Please design the shaft that joins a frameless motor's rotor to its brake and reducer, inside a dry, sealed housing. All distances are from the brake end.

- Encoder magnet, 6 × 2.5 mm, centred on the end face; the sensor reads its field.
- Brake hub: bore 10 mm, from 20 to 32 mm, 3 mm key.
- Ball bearing 6001 (12 mm bore, 8 mm wide): 36 to 44 mm, put on from the brake end.
- Rotor ring: bore 51 mm, from 49.5 to 76.5 mm, put on from the other end. It turns in a 63 mm stator bore.
- Reducer input: bore 12 mm, from 83 to 103 mm, 4 mm key. It supports this end of the shaft.

Torque is 2.4 N·m steady and 3.5 N·m peak at 2,560 rpm; the brake holds 1.5 N·m. Quantity: 24 a year.

Everything sits on one axis, so this is a turned part, worked from both ends and then keyseated. I use 316 because it is barely magnetic: a plain steel shaft would draw the encoder magnet's field away from the sensor. The magnet sits in a pocket 2 mm deep and stands 0.5 mm proud.

The diameters step up from each end so that every part slides on from its own side. The bearing seat is 12.01 mm for a light press, against a 16 mm shoulder. The rotor's seat is 50.94 mm, which leaves 0.06 mm for adhesive, and a 55 mm flange, 3 mm thick, sets its place.

Strength is no issue. The peak of 3.5 N·m at 6 mm radius is 580 N, or about 20 MPa on the reducer key's 12 mm of straight flank, 2.5 mm deep. The shaft is 102 mm long, so it stops 1 mm short of the end of the reducer's bore.

The part in build123d (millimetres):

```python
"""Rotor shaft, along z. Its brake end is at z = -139, and the brief's distances run from there towards +z."""

from build123d import *

LEAD_IN, SLIP, BOND, TIGHT = 0.5, 0.04, 0.06, 0.01  # chamfer; play of a pilot, of a bonded seat; a bearing's interference
REDUCER_REAR = -55
STATOR_L = 23
STATOR_V = -87.5
ROTOR_BORE = 51
MOTOR_WALL = -95
INPUT_KEY_V, BRAKE_KEY_V, ROTOR_END = -46.5, -113, -139
DOWN = (Align.CENTER, Align.CENTER, Align.MAX)
X = Vector(1, 0, 0)
Z = Vector(0, 0, 1)


def facing(at, way, x=None):
    return Location(Plane(at, x_dir=x, z_dir=way))


def turned(*corners):
    """Half section through corners (diameter, z) or (diameter, z, chamfer)."""
    flat, points = [Vector(c[0] / 2, c[1]) for c in corners], []
    for k, (corner, p) in enumerate(zip(corners, flat)):
        beside = (flat[k - 1], flat[(k + 1) % len(flat)])
        points += [p + (q - p).normalized() * corner[2] for q in beside] if len(corner) > 2 else [p]
    with BuildSketch(Plane.XZ) as half:
        with BuildLine():
            Polyline(*points, close=True)
        make_face()
    return half.sketch


def drill(places, d, depth):
    with Locations(*places):
        Cylinder(d / 2, depth, align=DOWN, mode=Mode.SUBTRACT)


def keyseat(d, v, length, width, depth, way=X):
    """Floor of a DIN 6885 keyway in a shaft along z."""
    with BuildSketch(Plane(way * (d / 2 - depth) + Z * v, x_dir=Z, z_dir=way)) as seat:
        SlotOverall(length, width)
    return seat.sketch


tail, seat, drum, nose = 10 - SLIP, 12 + TIGHT, ROTOR_BORE - BOND, 12 - SLIP
low, high = STATOR_V - 2, STATOR_V + STATOR_L + 2
with BuildPart() as shaft:
    revolve(turned((0, ROTOR_END), (tail, ROTOR_END, LEAD_IN), (tail, MOTOR_WALL - 9), (seat, MOTOR_WALL - 9, LEAD_IN), (seat, MOTOR_WALL), (16, MOTOR_WALL), (16, low - 3), (55, low - 3), (55, low),
                   (drum, low), (drum, high, 1), (18, high), (18, REDUCER_REAR - 1), (nose, REDUCER_REAR - 1), (nose, -37, LEAD_IN), (0, -37)), Axis.Z)
    drill([facing(Z * ROTOR_END, -Z)], 6.1, 2)
    extrude(keyseat(12, INPUT_KEY_V, 16, 4, 2.5), 3, mode=Mode.SUBTRACT)
    extrude(keyseat(10, BRAKE_KEY_V, 10, 3, 1.8), 2, mode=Mode.SUBTRACT)

result = shaft.part
```
